Along the top of each side of a driverless truck, something must bridge two corner posts and carry the edge of the covers.

The posts are 40 mm square and their facing sides are 1,440 mm apart. Measured inward from the side panel's outer face, their centre line is at 22 mm. The panel is 2 mm thick, and its 30 mm top fold lies on your part. A top cover lies on the fold and is held by three M5 screws, 20 mm in from the panel's face: one at mid-length and one 580 mm to each side.

A battery is hoisted past on the inside, with its face 52 mm in from the panel's outer face; keep well clear of it. Allow for a person leaning on the cover with 1,000 N at mid-length. Indoor use. The quantity is 400 a year.

A 40 x 40 x 5 mm square tube in S235, sawn to 1,440 mm, fits squarely between the posts and can be welded to them all round. Its inner face lies 42 mm in from the panel's outer face, which leaves 10 mm for the battery.

As a beam on two supports it sees 1,000 N x 1,440/4 = 360 N·m. With the rounded corners and the middle screw hole taken off, that is about 65 MPa, and the sag is about 2.5 mm. Welded ends will reduce both.

The 5 mm wall also serves the screws. It gives an M5 thread one diameter of engagement, so no nuts have to be put into a closed tube. The three holes lie 2 mm outside the tube's centre line, where the cover needs them, and pass through the top wall only.

CAD program (CadQuery, mm):

```python
"""Top rail. Origin at the tube's centre: x outward to the side panel, y along the rail, z up.

HALF, POST_X and RAIL_SCREW_X are measured from the truck's middle; HALF is the panel's outer face.
"""

import cadquery as cq

HALF = 775
PANEL_T = 2
TUBE, TUBE_WALL, TUBE_R = 40, 5, 10  # EN 10219 square tube
POST_X, POST_YS = HALF - PANEL_T - TUBE / 2, (140, 1620)
RAIL_SCREW_X = 755
RAIL_SCREW_YS = (300, 880, 1460)


def square_bar(size, r):
    length = POST_YS[1] - POST_YS[0] - TUBE
    return cq.Workplane("XY").box(size, length, size).edges("|Y").fillet(r)


result = (
    square_bar(TUBE, TUBE_R)
    .cut(square_bar(TUBE - 2 * TUBE_WALL, TUBE_R - TUBE_WALL))
    .copyWorkplane(cq.Workplane("XY", origin=(0, 0, TUBE / 2)))
    .pushPoints([(RAIL_SCREW_X - POST_X, y - sum(POST_YS) / 2) for y in RAIL_SCREW_YS])
    .hole(5, TUBE_WALL)
)
```
